- Holds an HC-SR04 distance module upright on a servo's horn, and swings with it 90 degrees to each side at up to 600 degrees a second.
- Datum: the servo's axis and the underside of the horn's arms.
- Horn: two arms, 34 mm overall, with screw holes 14.3 mm either side of the axis. Its 6.9 mm hub reaches 2.5 mm below the arms, and the servo's 11.6 mm gear tower begins 2.9 mm below them.
- Module: 10 g, two 16 mm transducers 26 mm apart, facing forward. Its lower corner holes are 41 mm apart, 8.5 mm below the transducers' axis, for M1.6 screws.
- A controller board stands 26 mm behind the axis. The head must not touch it at either end of its swing.
- The top may be at most 30 mm above the datum.
- 2,000 a year.

A flat foot and an upright face call for one piece of sheet with one bend: 1.5 mm 5052-H32, which takes the 1.5 mm inside radius.

The foot lies under the horn's arms, with a 7.1 mm hole for the hub and 2.4 mm holes for two screws from below. It stays 1.4 mm above the gear tower.

The face stands 11 mm in front of the axis and is 45 mm wide. At 90 degrees its edge reaches 22.5 mm back, 3.5 mm short of the controller. Two 16.4 mm holes, 26 mm apart, take the transducers. The metal above them is 1.8 mm wide, and the face ends 24 mm above the datum.

Two M1.6 threads in the lower corners hold the module, with about four turns in the sheet. A 19.5 mm neck joins foot and face, and a slot of 12.2 x 6.7 mm above the bend stays one sheet thickness clear of it.

The part in CadQuery (millimetres):

```python
"""Sensor bracket. The servo's axis is x = y = 0 and the front is -y; z = 0 is the foot's underside, 1.5 mm below the underside of the horn's arms."""

import math
import cadquery as cq

HORN_HUB_D = 6.9
HORN_SCREW_X = 14.3
SHEET_T, BEND_R = 1.5, 1.5
FOOT_W, FOOT_L, FOOT_R, NECK_W, NECK_R = 40, 10, 1.5, 19.5, 1.2
FOOT_BORE, FOOT_HOLE = HORN_HUB_D + 0.2, 2.4
FACE_Y, FACE_W, FACE_LOW, FACE_TOP, BRIDGE_TOP = 11, 45, 5, 25.5, 22.2
FACE_CORNER_R, FACE_FOOT_R = 7, 1.5
EYE_D, EYE_PITCH, EYE_Z = 16.4, 26, 15.5  # transducers of an HC-SR04 module
MOUTH_W, MOUTH_H, MOUTH_Z = 12.2, 6.7, 7.9  # one thickness clear of the bend
SENSOR_SCREW, SENSOR_HOLE_X, SENSOR_HOLE_Z = 1.6, 20.5, 7  # tapped M1.6 for screws through the corners of the buyer's module
BEND_OUT = BEND_R + SHEET_T
FOOT_END = FACE_Y - BEND_OUT  # from the pan axis to where the bend starts


def sensor_foot():
    """The foot and its neck, up to the bend."""
    neck = cq.Workplane("XY").center(0, -FOOT_END / 2).rect(NECK_W, FOOT_END).extrude(SHEET_T)
    return (
        cq.Workplane("XY")
        .rect(FOOT_W, FOOT_L)
        .extrude(SHEET_T)
        .edges("|Z")
        .fillet(FOOT_R)
        .union(neck)
        .edges("|Z")
        .filter(lambda e: abs(abs(e.Center().x) - NECK_W / 2) < 0.01 and abs(e.Center().y + FOOT_L / 2) < 0.01)
        .fillet(NECK_R)
        .pushPoints([(0, 0)])
        .circle(FOOT_BORE / 2)
        .cutBlind(SHEET_T)
        .pushPoints([(-HORN_SCREW_X, 0), (HORN_SCREW_X, 0)])
        .circle(FOOT_HOLE / 2)
        .cutBlind(SHEET_T)
    )


def sensor_face():
    """The upright from the bend on; its y is the height over the foot's underside."""
    brow = FACE_TOP - EYE_Z
    inner = EYE_PITCH / 2 - math.sqrt(brow**2 - (BRIDGE_TOP - EYE_Z) ** 2)
    return (
        cq.Workplane("XZ", origin=(0, -FACE_Y, 0))
        .moveTo(0, BEND_OUT)
        .lineTo(NECK_W / 2, BEND_OUT)
        .lineTo(NECK_W / 2, FACE_LOW)
        .lineTo(FACE_W / 2, FACE_LOW)
        .lineTo(FACE_W / 2, FACE_TOP - FACE_CORNER_R)
        .radiusArc((FACE_W / 2 - FACE_CORNER_R, FACE_TOP), -FACE_CORNER_R)
        .lineTo(EYE_PITCH / 2, FACE_TOP)
        .radiusArc((inner, BRIDGE_TOP), -brow)
        .lineTo(0, BRIDGE_TOP)
        .mirrorY()
        .extrude(-SHEET_T)
        .edges("|Y")
        .filter(lambda e: abs(e.Center().z - FACE_LOW) < 0.01 and abs(e.Center().x) > NECK_W)
        .fillet(FACE_FOOT_R)
        .edges("|Y")
        .filter(lambda e: abs(e.Center().z - FACE_LOW) < 0.01 and abs(abs(e.Center().x) - NECK_W / 2) < 0.01)
        .fillet(NECK_R)
        .pushPoints([(-EYE_PITCH / 2, EYE_Z), (EYE_PITCH / 2, EYE_Z)])
        .circle(EYE_D / 2)
        .cutBlind(-SHEET_T)
        .pushPoints([(0, MOUTH_Z)])
        .slot2D(MOUTH_W, MOUTH_H)
        .cutBlind(-SHEET_T)
        .pushPoints([(-SENSOR_HOLE_X, SENSOR_HOLE_Z), (SENSOR_HOLE_X, SENSOR_HOLE_Z)])
        .circle(SENSOR_SCREW / 2)
        .cutBlind(-SHEET_T)
    )


bend = (
    cq.Workplane("YZ", origin=(0, -FOOT_END, BEND_OUT))
    .moveTo(0, -BEND_OUT)
    .radiusArc((-BEND_OUT, 0), BEND_OUT)
    .lineTo(-BEND_R, 0)
    .radiusArc((0, -BEND_R), -BEND_R)
    .close()
    .extrude(NECK_W / 2, both=True)
)

result = sensor_foot().union(bend).union(sensor_face())
```
